- Stiffens the upper back wall of a vacuum chamber, from outside.
- The wall is 6 mm 304, 1120 mm wide and 890 high, and yields at about 210 MPa. Heights are from its lower edge.
- The rib lies on the wall along a level line at 692. The next rib down is 50 mm high and centred at 458; the roof is at 890.
- Two ports above have hand clamps that reach down to 765.
- A 3 mm plate is welded over each end, flush with the side walls' outer faces.
- Load: the rib holds a strip of wall 216 mm high, so 0.101 MPa x 216 x 1120 = 24.4 kN, pushing inward.
- Indoors, 10 to 40 °C, wiped with ethanol.
- 150 a year.

Without a rib here, the wall would span 401 mm from the next rib to the roof. As a clamped strip it would see 0.1 x 401² / (2 x 6²) = 223 MPa and yield. The rib cuts this into bays of 184 and 167 mm, at under 50 MPa.

I use 50 x 50 x 5 square tube in 304. It carries 22 N/mm. If the box's corners hold its ends about halfway, the moment at mid-length is 22 x 1120² / 12 = 2.3 kN m. The tube's modulus is about 11 cm³, so alone it would see some 209 MPa, which is its yield. The 216 mm strip of wall welded to it raises the modulus to about 16.4 cm³ and lowers that to some 140 MPa. This is still to be tested.

It is sawn square to 1114 mm, which leaves 3 mm at each end for the closing plates. Air trapped between them would blow through the last weld, so a 3 mm vent is drilled at mid-length in the underside. It is painted.

The part in CadQuery (millimetres):

```python
"""High rib, along x from one sawn end. z = 0 is the tube's middle, 692 above the wall's lower edge; the wall is on the -y side."""

import cadquery as cq

LENGTH = 1120
RIB, RIB_R = 50, 8  # square tube: its side and outer corner radius
RIB_WALL, RIB_CAP = 5, 3
VENT = 3  # lets the air out of a capped rib while it is welded

length = LENGTH - 2 * RIB_CAP

bore = (
    cq.Workplane("YZ")
    .rect(RIB - 2 * RIB_WALL, RIB - 2 * RIB_WALL)
    .extrude(length)
    .edges("|X")
    .fillet(RIB_R - RIB_WALL)
)
vent = (
    cq.Workplane("XY", origin=(length / 2, 0, -RIB / 2))
    .circle(VENT / 2)
    .extrude(1.5 * RIB_WALL, both=True)
)
tube = (
    cq.Workplane("YZ")
    .rect(RIB, RIB)
    .extrude(length)
    .edges("|X")
    .fillet(RIB_R)
    .cut(bore)
    .cut(vent)
)

result = tube
```
